A lathe tool's top clamp is pulled down, and lifted again without a spring, by one screw that must raise it 4 mm in two turns. Taking the insert's top as zero, the clamp has an M6 × 1 left-hand thread from −1.2 to +9 mm, and the body an M6 × 1 right-hand thread from −5 to −17.5 mm on the same axis. The screw is tightened with up to 5 N·m, which makes a pull of about 4.7 kN; it may not stand above the clamp, must keep at least 5 mm of full thread in each piece after those two turns, and takes a 3 mm hexagon key from above or, through a 4 mm hole, from below. 4,000 a year, used in coolant and chips.

Opposite threads of 1 mm pitch add up to 2 mm a turn, which gives the 4 mm lift. The screw is turned from 42CrMo4 bar, and both threads are cut before hardening.

It is 22 mm long, from +8.7 to −13.3 mm, so its top lies 0.3 mm inside the clamp. Each thread is 8.5 mm long with chamfered ends. After two turns up, over 5 mm of full thread is still in the body, and the clamp keeps all of its own.

Between the threads is a 5 mm waist of 4.6 mm diameter. It lies below the thread roots, so both threading tools can run out there. Pulled with 4.7 kN, it carries 4,700 / 16.6 mm² = 283 N/mm², well within hardened steel.

A hexagon socket 3.5 mm deep in each end, with chip room beneath, takes the key from either side.

The part in CadQuery (millimetres):

```python
"""Clamp screw."""

from math import cos, radians, tan
import cadquery as cq

POINT_D = 4.3
WAIST_D = 4.6
CREST_D = 5.96
SOCKET_AF, PILOT_D, DRILL_POINT = 3.05, 3.1, 140
SCREW_SOCKET = 3.5
CHIP_ROOM = 0.5
SCREW_L = 22
SCREW_THREAD_L = 8.5
SCREW_TOP = 8.7
SCREW_FOOT = SCREW_TOP - SCREW_L


def point_length(diameter):
    return diameter / 2 / tan(radians(DRILL_POINT / 2))


def drilled(diameter, depth):
    """A drilled hole with its point, from z = 0 down."""
    return (
        cq.Workplane("XZ")
        .polyline([(0, 0), (0, -depth - point_length(diameter)), (diameter / 2, -depth), (diameter / 2, 0)])
        .close()
        .revolve(360, (0, 0, 0), (0, 1, 0))
    )


def socket(depth):
    """A hexagon socket over its pilot hole, from z = 0 down."""
    hexagon = cq.Workplane("XY").polygon(6, SOCKET_AF / cos(radians(30))).extrude(-depth)
    return drilled(PILOT_D, depth + CHIP_ROOM).union(hexagon)


def screw_outline():
    """(radius, height) from the top down: left-hand thread, waist and right-hand thread."""
    crest, waist, point = CREST_D / 2, WAIST_D / 2, POINT_D / 2
    upper = [(point, SCREW_TOP), (crest, SCREW_TOP - crest + point),
             (crest, SCREW_TOP - SCREW_THREAD_L + crest - waist), (waist, SCREW_TOP - SCREW_THREAD_L)]
    return upper + [(r, SCREW_TOP + SCREW_FOOT - z) for r, z in reversed(upper)]


screw = (
    cq.Workplane("XZ")
    .polyline([(0, SCREW_TOP), *screw_outline(), (0, SCREW_FOOT)])
    .close()
    .revolve(360, (0, 0, 0), (0, 1, 0))
)
# A socket in each end
hollow = socket(SCREW_SOCKET)
screw = screw.cut(hollow.translate((0, 0, SCREW_TOP)))
screw = screw.cut(hollow.rotate((0, 0, 0), (1, 0, 0), 180).translate((0, 0, SCREW_FOOT)))

result = screw
```
